When a motor's brake closes, springs push this part against a friction disc; when it opens, a magnet pulls it back.

- Magnet's poles: radii 21 to 34 and 44.5 to 53.5 mm. The coil lies between them.
- Springs: six at radius 28.5 mm, 607 N in all.
- Friction disc, on the other side: radii 33 to 43.5 mm. It drags with 8.2 N m.
- Three fixed 7 mm posts at radius 48 mm, at 30, 150 and 270 degrees, can guide the part and take that torque.
- Two 1 mm leads pass along the shaft at radius 48 mm, 79 degrees.
- A 44 mm hub turns inside it; the housing's wall is at radius 55.9 mm.
- Travel 0.15 mm, and 0.3 mm when worn.
- Yearly need: 20,000.

It is one flat ring that does three jobs: it closes the magnet's circuit, presses the disc and passes the torque on. Mild steel carries flux well and can be blanked.

I make it 4.8 mm thick. All the flux crosses over the coil here, and at radius 34 mm that leaves 2π × 34 × 4.8 = 1,025 mm² of iron. The outside matches the outer pole at 53.5 mm, and the 46 mm bore clears the hub by 1 mm all round.

Three slots, 7.2 mm wide and open at the rim, slide on the posts. Each takes 8.2 / 0.048 / 3 = 57 N. They end at radius 44.4 mm, so they don't cut into the friction face. A 6 mm notch lets the leads by. Both faces are ground flat, because the travel is only 0.15 mm, and are kept free of the zinc.

The part in CadQuery (millimetres):

```python
"""Brake armature."""

import math
import cadquery as cq

BRAKE_X = 9.5
YOKE_R = 53.5
LEAD_NOTCH = 5
ARMATURE_T = 4.8
ARMATURE_IN = 23
SPACER_R = 48
SPACER_ANGLE = 30
SPACER_D = 7
SPACER_PLAY = 0.2
LEAD_AT = (BRAKE_X, 47)
LEAD_ANGLE = math.degrees(math.atan2(*LEAD_AT[::-1]))

armature = (
    cq.Workplane("XY")
    .circle(YOKE_R)
    .circle(ARMATURE_IN)
    .extrude(ARMATURE_T)
    .polarArray(SPACER_R + SPACER_D / 2, SPACER_ANGLE, 360, 3)  # the spacers guide it and take its torque
    .slot2D(SPACER_D + SPACER_D + SPACER_PLAY, SPACER_D + SPACER_PLAY)
    .cutBlind(ARMATURE_T)
    .polarArray(SPACER_R + SPACER_D / 2, LEAD_ANGLE, 360, 1)  # the way for the coil's leads
    .slot2D(SPACER_D + LEAD_NOTCH + 1, LEAD_NOTCH + 1)
    .cutBlind(ARMATURE_T)
)

result = armature
```
